A welding robot's connector box has a flat lid that must keep out dust and splashes, yet come off for battery changes.
- Datum: the robot's vertical axis, y to the rear.
- Box opening: x ±84, y 169 to 238. The milled land round it reaches x ±98 and y 252, and begins at radius 162 beside a round drum.
- Lid: 3 mm steel sheet, held by four M5 screws at x ±91, y 165 and 228. It must not bow between them.
- No water path through the screw holes.
- Needed: 400 a year, plus spares.

Four screws and a 3 mm lid can't press hard over a 182 mm span, so solid rubber would leave gaps midway. I use soft closed-cell foam, 3 mm thick, to be squeezed to 2. That third of its thickness takes up the lid's waviness at little force.

It is die-cut in one piece, since a joint would be a leak. The frame is 14 wide at the sides and rear, which leaves 3 on each side of an 8 hole. At the front only 7 of land remains between the opening and the drum, so the frame narrows to 5 there: its edge follows the drum on a 164 radius, 2 clear of where the milled land begins.

Foam alone can't stop the lid at 2. An M5 screw pulls with kilonewtons, so once done up tight it would crush the foam round it and bow the lid. So each screw passes through a steel spacer 8 across, 5.5 in the bore and 2 long, which stands on the milled land and takes the screw's pull. The four holes are 8 to take the spacers, where the screws alone would need 5.5. That still leaves 3 of foam on each side to keep water out. Four spacers are supplied with each gasket, spares included.

The part in CadQuery (millimetres):

```python
"""Lid gasket."""

import math
import cadquery as cq

DRUM_R = 164
BOX_HALF = 105
BOX_BACK = 252
BOX_MOUTH = (-84, 84, 169, 238)
MOUTH_R = 6
SPONGE_T = 3
SPACER_D = 8  # a steel spacer round each screw, 5.5 in the bore and 2 long, stops the lid
LID_HALF = BOX_HALF - 7
LID_HOLES = [(u, v) for u in (-91, 91) for v in (165, 228)]
WRAP = math.radians(30)
GASKET_APEX = DRUM_R / math.cos(WRAP)  # the lid's gasket follows the drum for 30 degrees each way
GASKET_FRONT = GASKET_APEX - LID_HALF * math.tan(WRAP)

arc_x, arc_y = DRUM_R * math.sin(WRAP), DRUM_R * math.cos(WRAP)
u0, u1, v0, v1 = BOX_MOUTH

outline = (
    cq.Workplane("XY")
    .moveTo(-LID_HALF, GASKET_FRONT)
    .lineTo(-arc_x, arc_y)
    .threePointArc((0, DRUM_R), (arc_x, arc_y))
    .lineTo(LID_HALF, GASKET_FRONT)
    .lineTo(LID_HALF, BOX_BACK)
    .lineTo(-LID_HALF, BOX_BACK)
    .close()
    .extrude(SPONGE_T)
    .edges("|Z and <Y")
    .fillet(2)
    .edges("|Z and >Y")
    .fillet(4)
)

opening = (
    cq.Workplane("XY")
    .center((u0 + u1) / 2, (v0 + v1) / 2)
    .rect(u1 - u0, v1 - v0)
    .extrude(SPONGE_T)
    .edges("|Z")
    .fillet(MOUTH_R)
)

screws = cq.Workplane("XY").pushPoints(LID_HOLES).circle(SPACER_D / 2).extrude(SPONGE_T)

result = outline.cut(opening).cut(screws)
```
